Where a robot's forearm tube meets its wrist, two motor leads need a strain relief. Behind this point they twist ±180° as the forearm rolls; in front of it they must lie still.

The tube's end has a bore of 80 mm, 8.2 mm deep, with a shoulder that narrows to 76 mm. The wrist's spigot enters it by 4 mm and leaves a gap of 4.2 mm, which is yours. The spigot's own opening is 72 mm. The leads are 7 mm thick and lie 6 mm to each side of the centre. They arrive with plugs already fitted, larger than the leads, and must go in without taking these off. No screws, please: the wrist clamps it. The inside is dry. Make it for 300 robots a year.

Rubber sheet 5 mm thick is squeezed to the 4.2 mm gap, by 16 percent, when the wrist is screwed on. That holds the disc by its rim with no fastener.

The disc is 79.8 mm across, so it drops into the 80 mm bore by hand. Two holes of 6.4 mm sit 6 mm from the centre. Each is 0.6 mm smaller than its lead, and this tightness is what grips.

From each hole a 0.8 mm slit runs out to the rim. The fitter opens it and pushes the lead in sideways, so the plug stays on. Once the disc is in the bore, the slits can't open.

A laser cuts the whole outline in one pass. A moulded grommet would need a tool that 300 a year doesn't repay.

CAD program (build123d, mm):

```python
"""Lead grip."""

import math
from build123d import *

def way(side):
    """The unit vector of a side, such as "-X"."""
    return Vector(*((side[-1] == axis) * (-1 if side[0] == "-" else 1) for axis in "XYZ"))


def plane(axis, level):
    """The sketch plane square to an axis; its coordinates are the two other axes, in the order x, y, z."""
    return {"X": Plane.YZ.offset(level), "Y": Plane.XZ.offset(-level), "Z": Plane.XY.offset(level)}[axis[-1]]


def disc(diameter, at=(0, 0)):
    with BuildSketch(mode=Mode.PRIVATE) as sketch:
        with Locations(at):
            Circle(diameter / 2)
    return sketch.sketch


def panel(u0, u1, v0, v1, radius=0):
    """A rectangle between four limits with round corners; half its height as the radius makes it an oblong."""
    with BuildSketch(mode=Mode.PRIVATE) as sketch:
        with Locations(((u0 + u1) / 2, (v0 + v1) / 2)):
            if 2 * radius == v1 - v0:
                SlotOverall(u1 - u0, v1 - v0)
            elif radius:
                RectangleRounded(u1 - u0, v1 - v0, radius)
            else:
                Rectangle(u1 - u0, v1 - v0)
    return sketch.sketch


def pad(axis, sketch, start, end, draft=0, edge=0, mode=Mode.ADD):
    """Extrudes a sketch along an axis from start to end, with draft, and rounds its far edge."""
    along = way(axis) * (1 if end > start else -1)
    face = (plane(axis, start) * sketch).face()
    with BuildPart(mode=Mode.PRIVATE) as feature:
        extrude(face if face.normal_at().dot(along) > 0 else -face, abs(end - start), taper=draft)
        if edge:
            fillet(feature.faces().sort_by(Axis((0, 0, 0), along))[-1].edges(), edge)
    add(feature.part, mode=mode)


TUBE_PILOT = 80
GRIP_THICK = 5
WRIST_LEAD, GRIP_HOLES = 7, [(0, 6), (0, -6)]


def grip_outline():
    """Each lead is pushed in through a slit, so its plug stays on."""
    return disc(TUBE_PILOT - 0.2) - [cut for u, v in GRIP_HOLES for cut in (disc(WRIST_LEAD - 0.6, (u, v)), panel(u - 0.4, u + 0.4, *sorted((v, math.copysign(TUBE_PILOT, v)))))]


with BuildPart() as part:
    pad("Z", grip_outline(), 0, GRIP_THICK)

result = part.part
```
